A walking exoskeleton holds its wearer's trunk in a soft wrap in front of a rigid back plate. This part gives the wrap its shape behind and beside the waist.

- Datum: the wrap's mid-height, on the centre plane.
- The wrap is 2 mm cloth with 6 mm foam inside, 140 mm high. Its outer face is 286 mm wide, with a flat of 116 mm at the back and rounds of 85 mm radius into straight sides.
- The back plate is 4 mm aluminium with a flat front face, at least 240 mm wide, from 90 mm below the datum to 170 mm above it. It lies 4 mm behind the wrap's flat. It has four M4 threads for this part, 40 mm either side of the centre plane, 20 mm below and 60 mm above the datum. Eight M5 button heads stand 2.75 mm out of its front, from 42 mm below the datum down.
- The wrap must be held at both sides, so that it stays open while the wearer sits down into it.
- Separate straps carry the trunk's pull of 555 N a side; this part carries only the wrap and light leaning.
- Nothing hard may be felt through the foam. Disinfectant is wiped on daily.
- 100 a year.

The straps take the pull, so this can be a springy shell and not a bracket. Polypropylene sheet stands repeated flexing and disinfectant. At 100 a year it is cut flat and hot-formed round a simple former.

The sheet is 4 mm, which fills the gap between wrap and plate. It is 105 mm high with 12 mm corners, and its middle sits 12.5 mm above the datum. Both sides run 13 mm past the rounds, so the ends stand straight beside the waist.

At 120 mm high, the top edge would stand 10 mm above the wrap and its foam, bare and hard at the wearer's back. So it lies 65 mm above the datum, 5 mm below the wrap's top. The plate's upper two threads, at 60 mm, would bring the screw heads within 1 mm of this edge. The shell has its upper screws at 50 mm, and the plate's designer is asked to move those two threads down by 10 mm to match. The lower edge is 2 mm clear of the button heads.

Four M4 countersunk screws, 80 mm apart across the back and 70 mm in height, hold it to the plate. Their heads sink from the wearer's side and leave about 1.8 mm of sheet under the cone. These holes are made after forming, because they must match the plate.

Near each end a column of four 4.2 mm holes at 25 mm pitch takes the wrap's rivets. They run from 25 mm below the datum to 50 above, where shell and wrap overlap.

The part in CadQuery (millimetres):

```python
"""Lumbar shell. Z points up from the shell's own mid-height, 12.5 mm above the datum, and Y rearward. The heights in LUMBAR_Z, LUMBAR_SCREWS and WRAP_Z are from the floor."""

import cadquery as cq


def twins(*points):
    """Each point and its mirror image across the Y axis."""
    return [(side * x, y) for x, y in points for side in (1, -1)]


CLEAR = {3: 3.4, 4: 4.5, 5: 5.5, 6: 6.6, 8: 9}  # ISO 273 medium
SUNK_HEAD = 2.24  # ISO 10642, in diameters
BACK_Y = 119
LUMBAR_Z, LUMBAR_SCREWS = 1082.5, twins((40, 1050), (40, 1120))
RIVET_HOLE = 4.2
WRAP_Z = 1070
TRUNK_X, TRUNK_Y, TRUNK_SIDE, TRUNK_R = 143, -18, 48, 85
WRAP_RIVETS = [(TRUNK_Y + 0.92 * TRUNK_SIDE, z) for z in (-25, 0, 25, 50)]
T = 4
H = 105  # its top edge stays 5 below the wrap's, behind the foam
CORNER = 12

END_Y = TRUNK_Y + 0.72 * TRUNK_SIDE
BEND_X, BEND_Y = TRUNK_X - TRUNK_R, TRUNK_Y + TRUNK_SIDE
OUTER_X, INNER_Y = TRUNK_X + T, BACK_Y - T

# The band seen on its edge
shell = (
    cq.Workplane("XY")
    .moveTo(OUTER_X, END_Y)
    .lineTo(OUTER_X, BEND_Y)
    .tangentArcPoint((BEND_X, BACK_Y), relative=False)
    .lineTo(-BEND_X, BACK_Y)
    .tangentArcPoint((-OUTER_X, BEND_Y), relative=False)
    .lineTo(-OUTER_X, END_Y)
    .lineTo(-TRUNK_X, END_Y)
    .lineTo(-TRUNK_X, BEND_Y)
    .tangentArcPoint((-BEND_X, INNER_Y), relative=False)
    .lineTo(BEND_X, INNER_Y)
    .tangentArcPoint((TRUNK_X, BEND_Y), relative=False)
    .lineTo(TRUNK_X, END_Y)
    .close()
    .extrude(H / 2, both=True)
    .edges("|X").edges("<Y")
    .fillet(CORNER)
)

# Rivet holes through both sides
rivets = (
    cq.Workplane("YZ")
    .pushPoints([(y, z + WRAP_Z - LUMBAR_Z) for y, z in WRAP_RIVETS])
    .circle(RIVET_HOLE / 2)
    .extrude(OUTER_X + 1, both=True)
)
shell = shell.cut(rivets)

# Screw holes, countersunk in the front face of the back
result = (
    shell.copyWorkplane(cq.Workplane("XZ", origin=(0, INNER_Y, 0)))
    .pushPoints([(x, z - LUMBAR_Z) for x, z in LUMBAR_SCREWS])
    .cskHole(CLEAR[4], SUNK_HEAD * 4, 90)
)
```
